Please design the cover that closes the cable room under a welding robot's base. The base has a round recess in its underside, 240 mm across and 7 mm deep, with six M5 threads evenly spaced on a 225 mm circle. The room's opening inside that is 210 mm across. A 1 mm rubber gasket, pressed to 0.8 mm, lies between the recess and your part. The base stands flat on a pedestal, so nothing, screw heads included, may stand out of the recess. The only load is a few cables resting on it. It keeps out grinding dust and splashes (IP54) and comes off for service. We need 500 a year.

The depth of the recess settles the thickness. The gasket takes 0.8 mm and an M5 button head 2.75 mm. With 3 mm sheet the stack is 6.55 mm, which leaves 0.45 mm above the pedestal; 4 mm sheet would stand out.

The part is a flat disc of mild steel S235, laser-cut, tumbled and powder-coated. It carries only cables, so it needs no ribs or bends. At 238 mm across it drops into the recess with 1 mm of room all round. The six holes are 5.5 mm on the 225 mm circle and leave 3.75 mm of metal to the edge. The disc overlaps the opening by 14 mm all round, which gives the gasket its land.

The part in FreeCAD (millimetres):

```python
"""Floor plate."""

from math import cos, pi, sin

import FreeCAD as App
import Part
from FreeCAD import Vector


def ring(circle, count):
    turns = [2 * pi * k / count for k in range(count)]
    return [(circle / 2 * cos(t), circle / 2 * sin(t)) for t in turns]


CLEAR = {3: 3.4, 4: 4.5, 5: 5.5, 6: 6.6, 8: 9, 10: 11}
FLOOR_PLATE_D = 238
SHEET = 3

flat = Part.makeCylinder(FLOOR_PLATE_D / 2, SHEET)
holes = [Part.makeCylinder(CLEAR[5] / 2, SHEET + 2, Vector(x, y, -1)) for x, y in ring(225, 6)]

result = flat.cut(holes)
Part.show(result)
```
